A 1 kg spool of welding wire, 45 mm wide with a 16 mm bore, turns on this spindle inside a welding head. Crews change spools on site, and undo the spindle by hand. The spool rests against a boss on the chassis; that face is the datum. Behind it is an M10 thread, 11 mm deep. On the spool's other side come a 3 mm friction disc and a wave spring, 16.2 mm inside and 21 mm outside, which must be held at 3 mm high to give its 12 N. Hoses pass 17 mm from the spindle's axis, and the spindle must draw out past them. The yearly number is 12.

The spindle is a single hand bolt, turned from brass bar. It carries only the spool's 11 N and the spring's 12 N, so aluminium would be strong enough. But the chassis thread is bare aluminium too, and the two can gall and seize after repeated spool changes. Brass runs well in aluminium, and at 132 g the spindle is only 90 g heavier for it.

Its 15.7 mm shank lets the 16 mm bore turn freely. The shank is 51 mm long: 45 for the spool, 3 for the disc and 3 for the spring. Its shoulder lands on the boss, so the spring is always pressed to the same height however hard the crew tightens the bolt. Beyond the shoulder, a 7.8 mm neck 2.5 mm long lets the thread run out, and 8.5 mm of M10 follow.

The knob is 30 mm across and 7 mm thick, knurled for gloved fingers. At 15 mm radius it passes the hoses with 2 mm to spare, so they can stay in place during a spool change.

The model, in CadQuery:

```python
"""Spool spindle. A knurled bolt, of brass so that it doesn't seize in the chassis's aluminium thread. It unscrews by hand and draws out above the hoses, and the spool then lifts out sideways.

y runs along the spindle from knob to thread; the boss's face, the datum, lies at y = 22.
"""

import cadquery as cq

CHASSIS_Y = (25, 33)
SPOOL_Y = (-23, 22)
SPOOL_BORE = 16
DRAG_T = 3
DRAG_D, DRAG_SPRING, SPINDLE_THREAD, SPINDLE_KNOB_T = 30, (16.2, 21, 3), 10, 7

far, knob = SPOOL_Y[1], SPOOL_Y[0] - DRAG_T - DRAG_SPRING[2]
start, end = knob - SPINDLE_KNOB_T, CHASSIS_Y[1]
edge = 0.6  # edges that face an end get a lead-in

knob_r = DRAG_D / 2
shaft_r = (SPOOL_BORE - 0.3) / 2
relief_r = (SPINDLE_THREAD - 2.2) / 2
thread_r = SPINDLE_THREAD / 2

result = (
    cq.Workplane("XY")
    .polyline([
        (0, start),
        (knob_r - edge, start),
        (knob_r, start + edge),
        (knob_r, knob - edge),
        (knob_r - edge, knob),
        (shaft_r, knob),
        (shaft_r, far - edge),
        (shaft_r - edge, far),
        (relief_r, far),
        (relief_r, far + 2.5),
        (thread_r, far + 2.5),
        (thread_r, end - edge),
        (thread_r - edge, end),
        (0, end),
    ])
    .close()
    .revolve(360, (0, 0, 0), (0, 1, 0))
)
```
